The part touches the rear right corner of a microplate and pushes it against a left and a front pad at once. It rides on a flat lever that swings 5° about an upright pivot.

Take the pivot as origin and the lever's top face as z 0, with the lever drawn back; x right, y to the rear, mm. Two 2 mm rivets hold the part on that face at (121, 22) and (121, 29). A seated plate has its square corner at (124.4, -17.3), rounded by about 3.2. The plate stands on a floor at z -9.5 and is 14.35 high. The lever closes clockwise, seen from above, and meets the corner about halfway through its swing. While drawn back, the part must leave the plate free to be lifted out.

The push is about 2.4 N. Plates may be wet with reagent. 1,000 a year.

To seat the plate on both pads, the push should split evenly between left and front, which means a face at 45° when it meets the corner. The lever has then turned about 2.5°, so the face is set at 42.5° in the drawn-back position.

Wet plates call for stainless steel: 1 mm 304 sheet, laser-cut, folded once and tumbled to take off sharp edges.

The flat part lies on the lever and has two 2.1 mm rivet holes, which also fix its angle. The folded lip reaches down to z -8.5. That is 1 mm above the floor, high enough not to drag, and low enough for the short flange of ANSI/SLAS 3, which is only 2.4 mm high: the lip overlaps it by 1.4 mm. A lip 2.5 mm shorter would pass 1.1 mm above such a base and could only meet the wall set back behind it, later in the swing or, at a bevelled corner, perhaps not at all.

The lip is about 15 mm long, so the corner can slide along it while the plate settles. Drawn back, its face stands more than 3 mm clear of the seated corner.

The part in build123d (millimetres):

```python
"""Clamp finger."""

import math
from build123d import *

LEVER_SWING = 5
TAIL_Y = (32, 36)
FINGER_X, FINGER_ROOT, FINGER_L, FINGER_T, FINGER_LIP = (115, 127), -4.2, 15, 1, 9.5  # the lip ends 1 above the floor, and meets a flange only 2.4 high
FINGER_ANGLE = 45 - LEVER_SWING / 2  # it meets the plate's corner at 45 degrees, and slides it onto the left and front pads; its face is a plain folded lip
RIVETS = [(121, 22), (121, 29)]
CUT = Mode.SUBTRACT


def level(z):
    return Plane.XY.offset(z)


def polar(length, angle, start=(0, 0)):
    return start[0] + length * math.cos(math.radians(angle)), start[1] + length * math.sin(math.radians(angle))


def discs(plane, points, d):
    with BuildSketch(plane) as sketch:
        with Locations(*points):
            Circle(d / 2)
    return sketch.sketch


def outline(plane, points):
    turn = sum(a[0] * b[1] - a[1] * b[0] for a, b in zip(points, [*points[1:], points[0]]))
    with BuildSketch(plane) as sketch:
        Polygon(*(points if turn > 0 else points[::-1]), align=None)
    return sketch.sketch


def fold(plane, points, t, inside=1):
    """The section of a folded sheet, from the corners of its middle line; the inside radius is in thicknesses."""
    with BuildSketch(plane) as sketch:
        with BuildLine():
            FilletPolyline(*points, radius=(inside + 0.5) * t)
        trace(line_width=t)
    return sketch.sketch


def push(sketch, plane, depth, mode=Mode.ADD):
    """Extrudes a sketch along its plane's normal."""
    extrude(sketch, amount=abs(depth), dir=plane.z_dir * math.copysign(1, depth), mode=mode)


def rounds(plane, points, d, depth, mode=Mode.ADD):
    push(discs(plane, points, d), plane, depth, mode)


def holes(plane, points, d, depth):
    rounds(plane, points, d, depth, CUT)


root = (FINGER_X[0], FINGER_ROOT)
inner = polar(2 * FINGER_T, 90 - FINGER_ANGLE, root)
tip = polar(FINGER_L, -FINGER_ANGLE, inner)
across = Plane((*root, 0), (*polar(1, 90 - FINGER_ANGLE), 0), (*polar(1, -FINGER_ANGLE), 0))
with BuildPart() as finger:
    push(outline(level(0), [inner, tip, (tip[0], TAIL_Y[1] - 2), (inner[0], TAIL_Y[1] - 2)]), level(0), FINGER_T)
    push(fold(across, [(2.2 * FINGER_T, FINGER_T / 2), (FINGER_T / 2, FINGER_T / 2), (FINGER_T / 2, FINGER_T - FINGER_LIP)], FINGER_T), across, FINGER_L - 0.5)
    holes(level(0), RIVETS, 2.1, FINGER_T)

result = finger.part
```
